Design the sensor nose for the front of a delivery drone, 100 a year, flown in rain.

Datum: on the centreline, in the plane of the fuselage's four screw pads, at the height of the lower pair. The pads are at x ±17, heights 0 and 13, with 2.9 mm tapping screws coming from inside. The fuselage's skin leans back 0.7° as it rises, and is curved: 0.6 mm ahead of the pads at the centre, 2 mm behind them at x 20, 10 mm behind at x 38. At the centre, from 7 mm below the datum, its chin slopes back at about 45° as it falls. Leads come through between the pads.

It carries:
- a rangefinder, 24 × 22 × 13 mm (width, length, height), looking forward 11 mm above the datum through a 20 × 13 × 1 mm glass; its optics fill 14 × 9.4 mm
- a lamp, 22 mm across, and a camera, 16 mm across, both looking down, each with a flange outside
- a flat 56 × 14 mm mobile antenna, which metal would screen

Stay within 110 mm ahead of the pads.

The antenna rules out metal, and 100 a year rules out a mould for a hollow part with bosses facing several ways. It is sintered in PA12 with 2 mm walls, 3 mm at the face and down to 1 mm in the fields sunk into the flanks.

The shell is 30 mm high and tapers from about 78 mm wide at the fuselage to 43 mm at the tip, 91 mm ahead of the pads. The straight flanks give the antenna a flat inner face. The rear edge follows the fuselage's curve but is cut upright, so the gap grows from 0.15 mm at the flanks' feet to 0.5 mm at the roof, and the flanks end on a narrow land instead of a feather edge. Left open, that gap would let rain that runs back over the roof in to the rangefinder and the leads' opening. So a 2 mm bead of neutral-cure silicone is laid on the rear edge, over the roof and down both flanks, before the nose is screwed on, and what squeezes out is smoothed over the joint. The bead ends 4 mm below the datum, where the flanks turn under: just below starts the fuselage's lower hull, which is fitted later and must stay free to come off. From there down the edge stays open as a drain, for at the floor's centre the chin slopes away and the gap widens from 0.8 mm inside to 2.8 mm outside. To take the nose off, the silicone is cut.

The glass sits in a recess 1.6 mm deep, so its face lies 0.6 mm back from knocks. The 16 × 10 mm opening behind clears the optics and leaves a ledge for the sealant. A shelf carries the rangefinder at the right height.

Lamp and camera fit from below into bores of 22.2 and 16.2 mm, with raised rings that make them 5 mm deep. Four bosses, 10 mm long and ribbed to roof or floor, take the screws.

CAD program (CadQuery, mm):

```python
"""Nose, in the aircraft's coordinates: the brief's datum lies at (0, -178.4, 351), forward is -y and up is +z."""

import math
import cadquery as cq

WALL = 2
DRAFT = 0.7
DRAFT_Z = 345
SIDE_FRONT, SIDE_REAR = (63.6, -100), (61.5, 88)
NOSE_PLAN = [(61.5, -126), (53, -152), (38, -168.5), (20, -176.5), (0, -179)]
NOSE_TIP, NOSE_ROOT, NOSE_Z, NOSE_BEVEL = (-269, 21.5, 11.5), (-165, 39.5, 29), (341.5, 371.5), 5.5
NOSE_SEAT_Y = -178.4
WINDOW = (20, 13)
WINDOW_Z = 362
NOSE_FACET_Z, NOSE_FACET_BACK = 352.5, 1.5
NOSE_END_Y = -169  # the flanks end on a land of 1.2, short of running out on the fuselage
NOSE_SCREWS = [(x, z) for x in (-17, 17) for z in (351, 364)]
LAMP_Y, LAMP_D, EYE_Y, EYE_D = -203, 22, -229, 16
UP = (0, 0, 1)
PILOT = {2.2: 1.75, 2.9: 2.3}


def both_sides(half):
    """A whole outline from its +x half."""
    return [*half, *((-x, y) for x, y in reversed(half) if x)]


def across(y, half):
    """The closed wire at y, from the +x half of its points (x, z)."""
    return cq.Wire.makePolygon([cq.Vector(x, y, z) for x, z in both_sides(half)], close=True)


def loft(*wires):
    return cq.Workplane(obj=cq.Solid.makeLoft(list(wires)))


def block(x0, x1, y0, y1, z0, z1):
    return (
        cq.Workplane("XY")
        .box(abs(x1 - x0), abs(y1 - y0), abs(z1 - z0))
        .translate(((x0 + x1) / 2, (y0 + y1) / 2, (z0 + z1) / 2))
    )


def fuselage_front(z, gap):
    """The front of the fuselage from z upwards, grown by gap."""
    grow = gap - (z - DRAFT_Z) * math.tan(math.radians(DRAFT))
    heading = (cq.Vector(*SIDE_FRONT) - cq.Vector(*SIDE_REAR)).normalized()
    points = [cq.Vector(*p) for p in both_sides([SIDE_FRONT, *NOSE_PLAN])]
    normals = [cq.Vector(*UP).cross((b - a).normalized()) for a, b in zip(points, points[2:])]
    points = [
        points[0] + cq.Vector(grow, 0, 0),
        *(p + n * grow for p, n in zip(points[1:], normals)),
        points[-1] - cq.Vector(grow, 0, 0),
    ]
    return (
        cq.Workplane("XY", origin=(0, 0, z))
        .spline(points, tangents=[heading, cq.Vector(heading.x, -heading.y, 0)])
        .close()
        .extrude(60)
    )


def nose_section(y, wall):
    t = (y - NOSE_TIP[0]) / (NOSE_ROOT[0] - NOSE_TIP[0])
    half, flat = (a + (b - a) * t for a, b in zip(NOSE_TIP[1:], NOSE_ROOT[1:]))
    low, high = NOSE_Z[0] + wall, NOSE_Z[1] - wall
    return across(y, [
        (flat - wall / 4, low),
        (half - wall, low + NOSE_BEVEL - wall / 3),
        (half - wall, high - NOSE_BEVEL + wall / 3),
        (flat - wall / 4, high),
    ])


RANGER = (24, 22, 13)  # width, length, height
NOSE_TAPER = (NOSE_ROOT[1] - NOSE_TIP[1]) / (NOSE_ROOT[0] - NOSE_TIP[0])

tip, top = NOSE_TIP[0], NOSE_Z[1]


def flank(y):
    return NOSE_TIP[1] + (y - tip) * NOSE_TAPER


nose = loft(nose_section(tip, 0), nose_section(NOSE_END_Y, 0))
keel = loft(*(
    across(y, [(w, top - 1), (w + h, top - 0.2), (w, top + h)])
    for y, w, h in ((-237, 0.2, 0.1), (-172, 10, 1.8))
))
nose = nose.union(keel)  # keel on top
nose = nose.cut(loft(nose_section(tip + 3, WALL), nose_section(NOSE_ROOT[0] + 1, WALL)))

# the face's lower facet
nose = nose.cut(
    cq.Workplane("YZ")
    .polyline([(tip, NOSE_FACET_Z), (tip, NOSE_Z[0]), (tip + NOSE_FACET_BACK, NOSE_Z[0])])
    .close()
    .extrude(NOSE_ROOT[1], both=True)
)

for way in (1, -1):  # sunk fields in the flanks
    for y0, y1, z0, z1, deep in ((-244, -193, 350, 362.5, 0.5), (-234, -199, 349, 354.5, 1)):
        nose = nose.cut(
            cq.Workplane("XY", origin=(0, 0, z0))
            .polyline([
                (way * (flank(y0) - deep), y0),
                (way * (flank(y1) - deep), y1),
                (way * 45, y1),
                (way * 45, y0),
            ])
            .close()
            .extrude(z1 - z0)
        )

screws = cq.Workplane("XZ", origin=(0, NOSE_SEAT_Y, 0)).pushPoints(NOSE_SCREWS)
nose = nose.union(screws.circle(6.5 / 2).extrude(10))
for x, z in NOSE_SCREWS:
    end = NOSE_Z[0] + 1 if z < WINDOW_Z else NOSE_Z[1] - 1
    nose = nose.union(block(x - 1, x + 1, NOSE_SEAT_Y - 10, NOSE_SEAT_Y - 0.5, z, end))
nose = nose.cut(
    cq.Workplane("XZ", origin=(0, NOSE_SEAT_Y, 0))
    .pushPoints(NOSE_SCREWS)
    .circle(PILOT[2.9] / 2)
    .extrude(10)
)

nose = nose.cut(fuselage_front(NOSE_Z[0] - 1, 0.15))  # silicone fills this gap over the roof and down the flanks

for width, height, r, depth in ((WINDOW[0] + 0.4, WINDOW[1] + 0.4, 2.7, 1.6), (16, 10, 2, 4)):
    nose = nose.cut(
        cq.Workplane("XZ", origin=(0, tip, WINDOW_Z))
        .rect(width, height)
        .extrude(-depth)
        .edges("|Y")
        .fillet(r)
    )

nose = nose.union(block(-8, 8, tip + 2, tip + 14, NOSE_Z[0] + 1, WINDOW_Z - RANGER[2] / 2))  # shelf of the rangefinder

for y, d in ((LAMP_Y, LAMP_D), (EYE_Y, EYE_D)):
    nose = nose.union(cq.Workplane("XY", origin=(0, y, NOSE_Z[0] + 1)).circle((d + 3.4) / 2).extrude(4))
    nose = nose.cut(cq.Workplane("XY", origin=(0, y, NOSE_Z[0])).circle((d + 0.2) / 2).extrude(5))

result = nose
```
